- The outer face of the cover over a mower's side belt drive.
- Datum: upper shaft axis, y forward, z up. The lower shaft is at y 235, z −243.
- Pulleys: 147 mm outside diameter above, 112 mm below. The shaft ends turn 24 mm behind this face, and the pulleys 33 mm behind it.
- A rolled edge strip runs round most of its rim. The strip's outer side follows a radius of 93 mm about (0, −10) and of 85 mm about (235, −253), with straight tangents between.
- Two pillars carry the cover, each with an M8 screw, at (90.5, −44.7) and (200.8, −170.3).
- Belt heat must get out.
- Grass, stones and knocks. The cover comes off for belt changes.
- 300 a year.

The rim is set by the edge strip, so the face follows the same line: two arcs joined by tangents, 516 mm long and 186 mm across. That makes the two flush for an outside weld.

I cut it from 1.9 mm S235 sheet. The welded strip stiffens the rim and two pillars hold the middle, so thicker sheet would only add weight to a cover that is lifted off by hand. Two 9 mm holes take the pillars' screws.

For the heat there are eight slots of 34 × 8 mm in front of each pulley, set radially. Three 8 mm holes lie in line at each pulley as well. They cost nothing extra on the laser.

Fingers set the 8 mm, because the shaft ends turn only 24 mm behind. ISO 13857 asks for 120 mm behind a round hole of 18 mm, which would fail by 96 mm. Slots 9 mm wide would fail too: they need 80 mm, and the pulleys turn 33 mm behind. At 8 mm, 5 mm is enough behind the round holes and 20 mm behind the slots. The number of slots makes up for their width: 22 cm² is open at each pulley, where 18 mm holes and four 9 mm slots would give 19 cm².

The model, in CadQuery:

```python
"""Side guard face. x is forward, y up and z outward; the upper shaft's axis lies at (1030, 495), not at the origin."""

import math
import cadquery as cq

SIDES = (-1, 1)  # left, right
T2 = 1.9
CLEAR = {3: 3.4, 4: 4.5, 5: 5.5, 6: 6.6, 8: 9, 10: 11, 12: 13, 20: 20.5}  # clearance holes, to ISO 273 up to M12


def polar(radius, angle, centre=(0, 0)):
    return centre[0] + radius * math.cos(math.radians(angle)), centre[1] + radius * math.sin(math.radians(angle))


def heading(a, b):
    return math.degrees(math.atan2(b[1] - a[1], b[0] - a[0]))


def tangent(a, ra, b, rb):
    """The direction of the outward normal of a band that runs anticlockwise from wheel a to wheel b."""
    return heading(a, b) - 90 + math.degrees(math.asin((ra - rb) / math.dist(a, b)))


CROSS = (1030, 495)
ROTOR = (1265, 252)
SIDE_GUARD_R = (93, 85)
SIDE_GUARD_DROP = 10
SIDE_WHEELS = [((y, z - SIDE_GUARD_DROP), radius) for (y, z), radius in zip((CROSS, ROTOR), SIDE_GUARD_R)]
GUARD_POSTS = [polar(aside, heading(CROSS, ROTOR) + 90, polar(d, heading(CROSS, ROTOR), CROSS)) for d, aside in ((95, 34), (262, 26))]  # the pillars' screws: distance from the upper shaft along the line to the lower one, and off that line, up and forward


def wrap(wheels):
    """The line of a taut band round (centre, radius) wheels, taken anticlockwise."""
    normals = [tangent(*a, *b) for a, b in zip(wheels, wheels[1:] + wheels[:1])]
    line = cq.Workplane("XY").moveTo(*polar(wheels[0][1], normals[-1], wheels[0][0]))
    for k, (centre, r) in enumerate(wheels):
        ahead, r_ahead = wheels[(k + 1) % len(wheels)]
        sweep = (normals[k] - normals[k - 1]) % 360
        line = line.threePointArc(polar(r, normals[k - 1] + sweep / 2, centre), polar(r, normals[k], centre))
        line = line.lineTo(*polar(r_ahead, normals[k], ahead))
    return line.close()


down = heading(CROSS, ROTOR)
face = wrap(SIDE_WHEELS).extrude(T2)
for (centre, _), radius in zip(SIDE_WHEELS, (52, 46)):
    for angle in [down + a for a in (30, 70, 110, 150, 210, 250, 290, 330)]:
        face = face.pushPoints([polar(radius, angle, centre)]).slot2D(34, 8, angle).cutBlind(T2)  # no wider than 8, here and below, to keep fingers out
    face = face.pushPoints([polar(s * 44, down, centre) for s in SIDES] + [centre]).circle(8 / 2).cutBlind(T2)
face = face.pushPoints(GUARD_POSTS).circle(CLEAR[8] / 2).cutBlind(T2)

result = face
```
